The far end of a ball screw needs a support that is also the end stop of the slide. Positions are from the middle of the bed's underside, at its end face.

The screw's axis is 50 up. Its bearing is 22 across and 6 wide, with its inner face level with the bed's end; a circlip and the shaft's end reach 8 mm out. The bearing is fixed on the screw and has to move lengthwise as the screw warms. It must also come out from the outside.

The bed's end, 40 × 20, has M5 threads at ±10, 10 up, and 2.8 mm holes at ±17.6, 17.6 up, 5 deep, for 2.5 × 8 pins. Allow 0.15 mm of shift for setting. The carriage can push outward with 1,050 N at the screw's height. The bed lies on a table, which this piece must clear. Dry indoor use, 1,000 a year.

The stop load sets the thickness. At the row of M5 screws it bends the plate with 1,050 N × 40 mm = 42 N m. Between and beside the counterbores 23 mm of full width is left, so an 8 mm plate sees 42,000 / (23 × 8² / 6) = 170 MPa at most. 6061-T6 yields at about 240.

Eight millimetres also takes in the bearing, the circlip and the shaft's end, so nothing stands out at the back. The plate is 42 wide and 64.5 high, milled from flat bar, with its lower edge 0.5 mm above the table and its top at 65.

The bearing's seat is a plain through bore of 22.02, so the bearing can slide and be drawn out at the back. Bore and pin holes are cut in one set-up. The pins are pressed into 2.48 mm holes, and their play in the bed lets the bearing centre the plate before the screws are tightened.

The part in build123d (millimetres):

```python
"""End plate."""

import math
from build123d import *

AXIS_Z = 50  # the screw above the underside
LEAD_IN, SMALL_LEAD_IN = 0.5, 0.3  # chamfers of the bores' mouths
SLIP = 0.02
CLEARANCE = {3: 3.4, 4: 4.5, 5: 5.5}
COUNTERBORE = {3: 6, 4: 7.5, 5: 9.5}
DRILL_POINT = 118
PLATE_SCREW = (5, 12)
BASE_W = 40
BASE_H = 20
SLOT_Y = 10  # the bed's M5 threads, each side of the middle
DOWEL_D, DOWEL_L, DOWEL_PRESS = 2.5, 8, 0.02  # ISO 2338; two carry and clock the plate while it is set on the screw's axis
DOWEL_INSET = 2.4  # they stand in the bed's upper corners
REAM_ROOM = 0.7  # drilled below a reamed depth
PLATE_T, PLATE_R = 8, 2
END_PLATE_W, END_PLATE_H = 42, 65
PLATE_GRIP = 3  # left under a screw's head
PLATE_LIFT = 0.5  # the lower edge stays off the table that the bed lies on
FAR_BEARING = (10, 22, 6, 13.8)  # 6900
DOWELS_AT = [(side * (BASE_W / 2 - DOWEL_INSET), BASE_H - DOWEL_INSET) for side in (-1, 1)]
STANDING = (Align.CENTER, Align.MIN)


def turned(*points):
    """A solid of revolution about z, from its outline as (radius, z)."""
    with BuildPart() as solid:
        with BuildSketch(Plane.XZ):
            with BuildLine():
                Polyline(*points, close=True)
            make_face()
        revolve(axis=Axis.Z)
    return solid.part


def point_length(d):
    return d / 2 / math.tan(math.radians(DRILL_POINT / 2))


def drilled(d, depth):
    """A blind hole down from z = 0, with the drill's point."""
    return turned((0, 0), (d / 2, 0), (d / 2, -depth), (0, -depth - point_length(d)))


def lead_in(d, size=LEAD_IN):
    """The chamfer of a bore's mouth at z = 0, from either side."""
    return turned((0, -size), (d / 2, -size), (d / 2 + size, 0), (d / 2, size), (0, size))


def plate_outline(width, height, lift=0.0):
    with BuildSketch() as outline:
        with Locations((0, lift)):
            Rectangle(width, height - lift, align=STANDING)
        fillet(outline.vertices().group_by(Axis.Y)[-1], PLATE_R)
    return outline.sketch


def plate_blank(width, height):
    """The plate without its bearing seat. The face on the bed is z = 0, and y is up from the bed's underside."""
    with BuildPart() as plate:
        extrude(plate_outline(width, height, PLATE_LIFT), amount=PLATE_T)
        with Locations((-SLOT_Y, BASE_H / 2, PLATE_T), (SLOT_Y, BASE_H / 2, PLATE_T)):
            CounterBoreHole(CLEARANCE[PLATE_SCREW[0]] / 2, COUNTERBORE[PLATE_SCREW[0]] / 2, PLATE_T - PLATE_GRIP)
        with Locations(*[Location((x, y, 0), (180, 0, 0)) for x, y in DOWELS_AT]):
            add(drilled(DOWEL_D - DOWEL_PRESS, DOWEL_L / 2 + REAM_ROOM), mode=Mode.SUBTRACT)
            add(lead_in(DOWEL_D - DOWEL_PRESS, SMALL_LEAD_IN), mode=Mode.SUBTRACT)
    return plate.part


seat = FAR_BEARING[1] + SLIP
with BuildPart() as plate:
    add(plate_blank(END_PLATE_W, END_PLATE_H))
    with Locations((0, AXIS_Z, 0), (0, AXIS_Z, PLATE_T)):  # the 6900 bearing slides here as the screw warms, and comes out at the back
        Hole(seat / 2)
        add(lead_in(seat, SMALL_LEAD_IN), mode=Mode.SUBTRACT)

result = plate.part
```
